A robot's wrist gearbox needs a gear for the middle one of its three concentric shafts.

- Distances count rearward from the rear face of the shaft's bearing (35 × 55 × 10).
- The part bears on that bearing's inner ring. The outer ring is held by a DIN 472 circlip for a 55 mm bore.
- Shaft: a 35 mm tube that ends at 31. Its key, 8 × 5 × 25, is centred at 16 and stands 1.9 mm out.
- In front, another gear's rear face lies at 4 and turns at a different speed. Behind, a third gear begins at 33.
- Driving pinion: module 2, 36 teeth, 20° pressure angle, 90 mm between centres, teeth from 13 to 33.
- Load: up to 60 N m, 2,000 rpm, both ways.
- Runs in grease; 200 a year.

The space between the neighbours sets the lengths. The teeth lie from 15 to 31 mm, flush with the tube's end, 2 mm clear of the gear behind and 2 mm inside the pinion's width at each end. Centres of 90 mm give 54 teeth, 112 mm across the tips.

In front of the teeth a 54 mm hub ends at 5 mm, 1 mm short of the gear ahead. From there a 42 mm nose goes on to the bearing. It presses on the inner ring only and turns freely inside the circlip.

An M5 set screw in the hub sits over the keyway and bears on the key, which holds the gear lengthways. In the hub the wall over the keyway is (54 − 35) / 2 − 2.1 = 7.4 mm; in the nose, which carries no torque, it is 1.4 mm, and 1.0 mm at the keyway's corners. At 60 N m the key sees 3.4 kN on 17 × 1.9 mm, about 106 MPa.

I turn, broach, hob, drill and tap it in 16MnCr5, case-harden it, and grind the bore last. Before hardening, the nose, inside and out, and the M5 thread are painted against carburising: a case of 0.4 mm from each side would leave the nose only 0.2 mm of tough core at the keyway's corners, and make the thread brittle.

The model, in CadQuery:

```python
"""J5 gear. Z runs forward along the shafts; the bearing's rear face, from which the brief counts rearward, is at Z = 181."""

import math
import cadquery as cq

BACKLASH = 0.08  # off each tooth

# A parallel key to DIN 6885, the low form, for tubes
KEY_WIDTH = 8
KEY_IN_HUB = 2.1


def polar(radius, angle):
    return radius * math.cos(math.radians(angle)), radius * math.sin(math.radians(angle))


WRIST_MODULE = 2
WRIST_TEETH = {4: (31, 59), 5: (36, 54), 6: (40, 40)}  # pinion, gear
GEAR_PLANE, GEAR_WIDTH = {4: 186, 5: 158, 6: 131}, 16


def teeth(module, count, start, end):
    """A 20 degree involute wheel with a tooth on +X."""
    pitch, alpha = module * count / 2, math.radians(20)
    base, root, tip = pitch * math.cos(alpha), pitch - 1.25 * module, pitch + module
    foot = max(base, math.hypot(pitch - module, module / math.tan(alpha)) if count > 17 else base)

    def half(radius):
        roll = math.acos(base / radius)
        return math.degrees((math.pi / 2 - BACKLASH / module) / count + math.tan(alpha) - alpha - math.tan(roll) + roll)

    step, middle = 360 / count, (foot + tip) / 2
    land = min(half(foot) + math.degrees(0.52 * module / root), step / 2 - math.degrees(0.05 * module / root))

    # middle of the root fillet, an arc that leaves the root circle tangentially and ends at the foot
    turned = math.radians(land - half(foot))
    run, rise = foot * math.sin(turned), foot * math.cos(turned) - root
    across = math.hypot(run, rise) / 2
    out = root + across * math.tan(math.atan2(rise, run) / 2)
    fillet_radius = math.hypot(out, across)
    fillet_angle = land - math.degrees(math.atan2(across, out))

    wheel = cq.Workplane("XY", origin=(0, 0, start)).moveTo(*polar(root, -land))
    for k in range(count):
        at = k * step
        wheel = (
            wheel
            .threePointArc(polar(fillet_radius, at - fillet_angle), polar(foot, at - half(foot)))
            .threePointArc(polar(middle, at - half(middle)), polar(tip, at - half(tip)))
            .lineTo(*polar(tip, at + half(tip)))
            .threePointArc(polar(middle, at + half(middle)), polar(foot, at + half(foot)))
            .threePointArc(polar(fillet_radius, at + fillet_angle), polar(root, at + land))
        )
        if k < count - 1:
            wheel = wheel.lineTo(*polar(root, at + step - land))
    return wheel.close().extrude(end - start)


J5_BEARING_AT = 181
J4_GEAR_BACK = 177
J5_HUB = 54
J5_BORE = 35
J5_SET_SCREW_AT = 171
J5_SET_SCREW = 5
J5_GEAR_NOSE = 42  # it bears on the 6907's inner ring, and turns inside the lugs of the DIN 472 circlip

back, front = GEAR_PLANE[5] - GEAR_WIDTH / 2, GEAR_PLANE[5] + GEAR_WIDTH / 2
shoulder = J4_GEAR_BACK - 1

hub = (
    cq.Workplane("XY", origin=(0, 0, front))
    .circle(J5_HUB / 2)
    .extrude(shoulder - front)
    .faces(">Z")
    .chamfer(0.5)
)
nose = cq.Workplane("XY", origin=(0, 0, shoulder)).circle(J5_GEAR_NOSE / 2).extrude(J5_BEARING_AT - shoulder)
bore = cq.Workplane("XY", origin=(0, 0, back)).circle(J5_BORE / 2).extrude(J5_BEARING_AT - back)

gear = (
    teeth(WRIST_MODULE, WRIST_TEETH[5][1], back, front)
    .union(hub)
    .union(nose)
    .cut(bore)
    .faces(">Z")
    .edges(cq.selectors.RadiusNthSelector(0))
    .chamfer(0.5)
)

# The keyway, on the +X side of the bore
keyway = cq.Workplane("XY", origin=(0, 0, back)).box(
    J5_BORE / 2 + KEY_IN_HUB, KEY_WIDTH, J5_BEARING_AT - back, centered=(False, True, False)
)

# The tapped hole over the hub's keyway
set_screw_hole = (
    cq.Workplane("YZ", origin=(J5_HUB / 2, 0, J5_SET_SCREW_AT))
    .circle(J5_SET_SCREW / 2)
    .extrude(-(J5_HUB / 2 - J5_BORE / 2 - KEY_IN_HUB + 1))
)

result = gear.cut(keyway).cut(set_screw_hole)
```
